Four of these keep a lifting deck upright while screws raise it, so 800 are needed a year. Each hangs from the deck in a socket 25.02 mm in bore and 36 mm deep, and an M8 screw comes through the socket's floor and reaches 14 mm in. Measured down from that floor with the deck lowered, the part slides in a plain bronze-lined bush from 52 to 164 mm and in a sealed ball bush from 230 to 342 mm, both for 25 mm. The deck rises 60 mm and may overrun by 3 mm. When the vehicle corners with an off-centre load, the part is bent with up to 130 N m at the socket's mouth.

Ball bushes need a hard, true surface, so the part is cut from bought 25 mm shafting, already hardened and ground. Only the ends are worked: faced, chamfered and tapped in the soft core.

The raised deck sets the length. The ball bush's lower end, 342 mm down at rest, is then 342 + 63 = 405 mm down. At 410 mm the part still comes out below it.

Bending at the socket's mouth gives 130,000 / 1,534 = 85 MPa, which is low for this steel. The tapped hole is 20 mm deep and ends inside the 36 mm socket, so the section at the mouth is solid.

The lower end has a 1.5 mm chamfer, to enter the ball bush past its seal. The upper edge has only 0.5 mm, which keeps almost the full length in the socket.

The part in build123d (millimetres):

```python
"""Guide shaft. From its upper end."""

from build123d import *

GUIDE_D = 25
GUIDE_L = 410


def half_section(*points):
    """Half section of a turned piece from (radius, z) corners; a third number chamfers that corner."""
    with BuildSketch(Plane.XZ) as half:
        Polygon(*[p[:2] for p in points], align=None)
        for r, z, size in (p for p in points if len(p) > 2):
            chamfer(half.vertices().sort_by_distance((r, z, 0))[0], size)
    return half.sketch


with BuildPart() as shaft:
    revolve(half_section((0, -GUIDE_L), (GUIDE_D / 2, -GUIDE_L, 1.5), (GUIDE_D / 2, 0, 0.5), (0, 0)), Axis.Z)
    Hole(8 / 2, 20)  # M8

result = shaft.part
```
